Behind this door sits a rover's battery, which is changed in the field with gloves on. The door closes the gap between two fixed end shells whose rims stand 123.7 mm either side of mid-length, each with 2 mm foam on it. It lies flush with them: at mid-length the body is 283 mm from the centreline at heights 415 to 469, narrows to 254 at height 521 and 110 at 583, and slopes in below to 243 at height 319 and 93 at 212. The side plate's outer face is 78 mm out and it is 2 mm thick. Its upper edge has two notches, 20 mm wide, 70 mm either side of middle, with their floor at height 568. A deck lies on the plate from height 579 to 583, its edge 81 mm out, with 2 mm foam stuck to it. M3 threads sit at height 235, 25 mm either side. The pack, its shelf and its strap reach 150 mm out between heights 267 and 386; down to 248 and up to 406 their fixings stand less than 5 mm off the plate. Ash and rain; four a year.

Gloves rule out many small screws, so the door hangs first and is fastened second. Two hooks, 15 mm wide, drop into the plate's notches and reach 3 mm down behind it. They carry the door while both hands are free. Lifting it 4 mm frees it again.

Two captive screws hold the bottom. They sit in a step cut into the lower slope, with a flat face 96 mm out, so the heads lie inside the line of the slope. Behind each, an 11 mm boss runs to the side plate, so tightening presses on solid nylon and doesn't bend the skin.

A gloved hand can't turn them by their knurled heads. These are 10 mm across and sit 4 mm under the step's ceiling, which reaches 42 mm out over them, and a gloved finger is about 20 mm thick. So the screws are ordered with a 2.5 mm hexagon socket in the head, for a key with a 100 mm blade and a straight screwdriver handle. The handle starts 199 mm out, where the slope is 52 mm above the screws; half of a 30 mm handle and a gloved finger take 15 + 20 = 35 mm. An 80 mm T-handle would take 40 + 20 = 60 mm and strike the slope.

The door is 244.6 mm long, which leaves 1.4 mm at each end and squeezes the 2 mm foam by 30 %. The skin is 2 mm thick. Hooks, bosses and curved skin come out of the powder printer as one PA12 piece, without the mould that four a year couldn't justify.

CAD program (CadQuery, mm):

```python
"""Pod door. The middle of a pod, over the battery; it hangs on two hooks, and its captive screws sit in a step of the chine."""

import cadquery as cq

PRINT_PLAY = .3  # round a printed piece
BULKHEAD_W = 152
SPINE = 82
DECK_Z = 583
BELLY_Z = 212
SIDE_T = 2
SEAM_Y = 123
SEAM = 1.4
WALL = 2
SIDE_X = BULKHEAD_W / 2
POD_ROWS = [(BELLY_Z, 158, 172, 150, 198, 40), (415, 280, 257, 268, 283, 42), (469, 278, 257, 266, 283, 42), (521, 276, 222, 226, 254, 42), (DECK_Z, 212, 102, 196, 110, 12)]  # z, nose y, corner x and y, flank x, corner radius
CHINE = ((93, BELLY_Z), (320, 374))
DOOR_STEP = (96, 244, 70)  # latch recess: wall x, ceiling z, half length
DOOR_BOLTS = [(-25, 235), (25, 235)]  # captive screws with a hexagon socket, turned by a long key
HOOK_Y, HOOK_W, HOOK_T, HOOK_DROP, SILL_Z = 70, 15, 5, 3, 568  # a door hangs in two notches of its side plate
INSERT_D = 4


def block(x, y, z):
    size = [abs(span[1] - span[0]) for span in (x, y, z)]
    return cq.Workplane("XY").box(*size).translate(tuple(sum(span) / 2 for span in (x, y, z)))


def pod_plan(z, nose, x, y, flank, radius, wall):
    wire = (
        cq.Workplane("XY", origin=(0, 0, z))
        .moveTo(x - wall, y - wall)
        .lineTo(SPINE, nose - wall)
        .lineTo(0, nose - wall)
        .lineTo(0, wall - nose)
        .lineTo(SPINE, wall - nose)
        .lineTo(x - wall, wall - y)
        .threePointArc((flank - wall, 0), (x - wall, y - wall))
        .close()
        .val()
    )
    face = cq.Face.makeFromWires(wire)
    corners = [v for v in face.Vertices() if v.X > SPINE + 1]
    return face.fillet2D(radius - wall, corners).outerWire()


def hull(wall=0):
    """The left half of the body, or the room inside that wall."""
    (x0, z0), (x1, z1) = CHINE
    inset = [(0, 1.17), (0, 1.17), (-.3, 1), (-.65, .8), (-1, .45)]  # how far each crease moves down and in, in walls
    plans = [pod_plan(row[0] + dz * wall, *row[1:], dx * wall) for row, (dz, dx) in zip(POD_ROWS, inset)]
    chine = cq.Plane(origin=(x0, 0, z0), xDir=(0, 1, 0), normal=(z0 - z1, 0, x1 - x0))
    above_chine = cq.Workplane(chine).workplane(offset=wall).rect(2000, 2000).extrude(2000)
    half = cq.Workplane(obj=cq.Solid.makeLoft(plans, True)).intersect(above_chine)
    if wall > 0:
        half = half.intersect(block((-500, 500), (-500, 500), (BELLY_Z + wall, 1000)))
    return half


x, z, half = DOOR_STEP
room = hull(WALL).cut(block((x - WALL, 200), (-half - WALL, half + WALL), (200, z + WALL)))

door = (
    hull()
    .intersect(block((SPINE + .5, 300), (SEAM / 2 - SEAM_Y, SEAM_Y - SEAM / 2), (200, 600)))
    .cut(block((x, 200), (-half, half), (200, z)))
    .cut(room)
)

bosses = (
    cq.Workplane("YZ", origin=(SIDE_X + SIDE_T, 0, 0))
    .pushPoints(DOOR_BOLTS)
    .circle(11 / 2)
    .extrude(x - 1 - SIDE_X - SIDE_T)
)
screw_holes = cq.Workplane("YZ", origin=(x, 0, 0)).pushPoints(DOOR_BOLTS).circle(INSERT_D / 2).extrude(-20)
door = door.union(bosses).cut(screw_holes)

back, top, tip = SIDE_X - PRINT_PLAY, SILL_Z + HOOK_T, SILL_Z - HOOK_DROP
hook = [(SPINE + 8, DECK_Z - 1), (SPINE + 1, DECK_Z - 1), (SPINE + 1, top), (back - 4, top), (back - 4, tip), (back - 1, tip), (back, tip + 1), (back, SILL_Z),
        (SIDE_X + SIDE_T + PRINT_PLAY, SILL_Z), (SIDE_X + SIDE_T + 1.5, tip), (SPINE + 8, tip)]
for y in (HOOK_Y, -HOOK_Y):
    door = door.union(cq.Workplane("XZ", origin=(0, y, 0)).polyline(hook).close().extrude(HOOK_W / 2, both=True))

result = door
```
